The drive electrics of a firefighting robot must sit above any water in the hull and get rid of their heat. This part carries them. From its middle, x rearward and in mm, wall brackets offer M6 nuts at x = ±55, y = ±255, and the hull's walls stand 297 to each side. The opening above is 550 wide. Drive motors reach to 18 below the part.

On top go two motor controllers of 0.9 kg, each with 5 mm feet and holes 130 x 70 apart, which shed heat through their bases. A converter of 0.4 kg has holes 90 apart. A circuit board of 80 x 120 stands on six M3 pillars, at x = ±35, y = ±55 and x = ±21, y = 0 from its own middle, under a drip cover with holes 184 apart. The robot jolts over debris, and all of it is wired on the bench first. 25 a year.

About 2.5 kg is no load for a plate between two walls; heat and threads decide this part. It is flat aluminium 5052, 6 mm thick, left bare. The metal spreads the controllers' heat over the whole area and on into the brackets. Steel would do so far less well.

The thickness also carries the threads. M5 x 10 screws pass the 5 mm feet and engage 5 mm, so nothing needs a nut from below, where the motors leave no room for a hand. Twelve such holes take controllers, converter and cover. Six holes of 4.2 mm take pressed-in pillars for the board.

The plate is 228 x 540 mm with rounded corners, just short enough for the opening. The controllers sit at the sides, near the brackets, with board and converter between them.

The four bracket holes are 8 mm for M6 screws, which allows for the welded brackets' error. The laser cuts the outline, and the threads are drilled and tapped.

The part in CadQuery (millimetres):

```python
"""Shelf."""

import math
import cadquery as cq

BRACKET_PITCH = 110
BRACKET_SCREW_Y = 255
SHELF_X = -462
SHELF_T = 6
SHELF = (228, 540)
CONTROLLER_AT, CONTROLLER_PITCH = [(-470, -185), (-470, 185)], (130, 70)
CONVERTER_AT, CONVERTER_PITCH = (-385, 0), 90
BOARD_AT = (-520, 0)
BOARD_COVER_Y = 92
BOARD_HOLES = [(side * x, y) for x, y in ((35, -55), (21, 0), (35, 55)) for side in (-1, 1)]


def ring_of(diameter, count, start=0):
    return [(diameter / 2 * math.cos(a), diameter / 2 * math.sin(a)) for a in (math.radians(start + 360 * k / count) for k in range(count))]


def corners_of(x, y, centre=(0, 0)):
    return [(centre[0] + i * x / 2, centre[1] + j * y / 2) for i in (-1, 1) for j in (-1, 1)]


def about(centre, points):
    return [(centre[0] + x, centre[1] + y) for x, y in points]


SHELF_SCREWS = {
    "controller": [spot for centre in CONTROLLER_AT for spot in corners_of(*CONTROLLER_PITCH, centre)],
    "converter": about(CONVERTER_AT, ring_of(CONVERTER_PITCH, 2, 90)),
    "cover": about(BOARD_AT, ring_of(2 * BOARD_COVER_Y, 2, 90)),
}


def make_shelf():
    """Carries the electrics above any water in the hull, and spreads their heat. Drawn at its place along the robot: its middle is at x = SHELF_X, its underside at z = 0."""
    plate = (
        cq.Workplane("XY")
        .center(SHELF_X, 0)
        .rect(*SHELF)
        .extrude(SHELF_T)
        .edges("|Z")
        .fillet(10)
    )
    holes = (
        cq.Workplane("XY")
        .pushPoints(corners_of(BRACKET_PITCH, 2 * BRACKET_SCREW_Y, (SHELF_X, 0)))
        .circle(8 / 2)
        .extrude(SHELF_T)
        .pushPoints([spot for spots in SHELF_SCREWS.values() for spot in spots])
        .circle(5 / 2)
        .extrude(SHELF_T)
        .pushPoints(about(BOARD_AT, BOARD_HOLES))
        .circle(4.2 / 2)
        .extrude(SHELF_T)
    )
    return plate.cut(holes)


result = make_shelf()
```
